- Fixed upper half of a small caster's swivel; 20,000 a year, as cheap as possible.
- Datum: the platform's flat underside, on the swivel's axis.
- Platform: 3 mm acrylic with four M3 holes, 29 mm apart across the car and 23 mm along it. It has no hole on the axis, so nothing may stand up against it there.
- Balls: 14 loose steel balls of 2.5 mm on a 12 mm circle, centres 2.25 mm below the datum. They need a race above and on the inside.
- Pivot: a steel rivet whose 5 mm shoulder ends 2.7 mm below the datum. A 3.5 mm shank goes on upwards and is spread to a head 5.2 mm across and 1 mm high.
- Load: 6 N from a roller that trails 14 mm behind the axis.
- Dry rooms.

The balls' tops lie 1 mm under the platform, which leaves room for 1 mm sheet. Stamped DC01 steel, zinc-plated, is hard enough for 6 N over loose balls and needs no machining.

One pressed dish does two jobs. It is 1.7 mm deep with a floor 7.5 mm across and sides at 45°. Outside, each ball runs in the corner between the sloping side and the plate's flat underside, so the race holds it from above and from within. Inside, the dish hides the rivet's head, which ends 0.7 mm below the platform.

The dish's underside lies at 2.7 mm, exactly where the rivet's shoulder stops, and a 3.6 mm hole takes the shank.

The outline is 36 × 30 mm, 3.5 mm beyond the screw centres all round, with corners of the same radius. The four holes are 3.4 mm. A progressive die pierces, embosses and blanks the plate in one run.

The model, in CadQuery:

```python
"""Caster plate."""

import cadquery as cq

M3_HOLE = 3.3
CASTER_HOLES = (29, 23)
CASTER_T, PLATE_MARGIN = 1, 3.5
PLATE_DISH_D = 7.5
PLATE_DISH_H = 1.7
KINGPIN_SHANK = 3.5

# the dish is the inner ball race
dish = cq.Workplane(
    obj=cq.Solid.makeCone(
        PLATE_DISH_D / 2 + PLATE_DISH_H,
        PLATE_DISH_D / 2,
        PLATE_DISH_H,
        pnt=cq.Vector(0, 0, 0),
        dir=cq.Vector(0, 0, -1),
    )
)

plate = (
    cq.Workplane("XY")
    .rect(*[size + 2 * PLATE_MARGIN for size in CASTER_HOLES])
    .extrude(-CASTER_T)
    .edges("|Z")
    .fillet(PLATE_MARGIN)
    .union(dish.translate((0, 0, -CASTER_T)))
    .cut(dish)
    .faces(">Z")
    .workplane(origin=(0, 0, 0))
    .hole(KINGPIN_SHANK + 0.1)
    .faces(">Z")
    .workplane(origin=(0, 0, 0))
    .rarray(*CASTER_HOLES, 2, 2)
    .hole(M3_HOLE + 0.1)
)

result = plate
```
